Both ends of a cast epoxy post, 225 mm high with a 76 mm core, need threads for two M10 screws 36 mm apart that reach up to 18 mm in; this part provides them at one end. The foot stands on an earthed steel beam and the head carries a 24 kV earthing contact, so the resin between the two ends is the insulation. A fault peak of 62.5 kA pushes this contact sideways, 50 mm above the post and across the line of the screws, with about 2.84 kN/m × 0.2 m = 570 N, and the threads must neither turn nor pull out; the works casts in 3,600 pieces a year, for indoor use.

Two separate round bushes could each turn in the resin. One oblong bar with both threads cannot, and it fixes their 36 mm spacing before casting.

I saw it from round-edged brass bar of 22 × 56 mm, mill its groove and its inner rim, and tap it M10 twice. C360 cuts easily and does not rust. Both threads run right through, so resin would enter them from behind: I ask the post's designer for two greased M10 screws in the mould, which hold the bar and fill its threads to a depth of 20 mm while the post is cast.

Its length of 24 mm takes the screws' 18 mm, and the two ends of a post still have 225 − 48 = 177 mm of resin between them. Nearly 10 mm of resin remain round the bar inside the core. The 8 mm corner radii spare the resin four sharp notches from which it could crack. The rim of the end that lies inside the post would be such a notch too, so it is rounded to 3 mm.

The side force tips the post over its 38 mm foot radius and pulls on the insert with 570 × 275 / 38 = 4.1 kN. Over 3,400 mm² of smooth, bonded sides that would be 1.2 MPa. But where the resin lets go of the brass, nothing would key a smooth bar against this pull. So a groove 6 mm wide and 2 mm deep, its corners rounded to 0.8 mm, runs all round the middle of its length. The groove's flank of 270 mm² takes the 4.1 kN at 15 MPa, which cast epoxy bears, and 3 mm of brass remain beside the threads. I ask the post's designer to draw the resin to the same groove and rim.

The model, in CadQuery:

```python
"""Insulator insert."""

import cadquery as cq

INSULATOR_BOLT = 18
INSERT = (22, 56)
INSERT_EDGE = 8
INSERT_H = 24
INNER_RIM = 3  # radius of the rim that lies inside the post
GROOVE, GROOVE_EDGE = (6, 2), 0.8  # width and depth; radius of its corners

neck = (
    cq.Workplane("XY")
    .rect(*[side - 2 * GROOVE[1] for side in INSERT])
    .extrude(INSERT_H)
    .edges("|Z")
    .fillet(INSERT_EDGE - GROOVE[1])
)
groove = (  # keys the bar into the resin
    cq.Workplane("XY", origin=(0, 0, (INSERT_H - GROOVE[0]) / 2))
    .circle(INSERT[1])
    .extrude(GROOVE[0])
    .cut(neck)
)

result = (
    cq.Workplane("XY")
    .rect(*INSERT)
    .extrude(INSERT_H)
    .edges("|Z")
    .fillet(INSERT_EDGE)
    .cut(groove)
    .faces("|Z exc (<Z or >Z)")  # the groove's flanks
    .edges()
    .fillet(GROOVE_EDGE)
    .faces(">Z")
    .edges()
    .fillet(INNER_RIM)
    .faces("<Z")
    .workplane(origin=(0, 0, 0))
    .pushPoints([(0, -INSULATOR_BOLT), (0, INSULATOR_BOLT)])
    .hole(10)  # M10 right through; greased screws fill 20 of it during casting
)
```
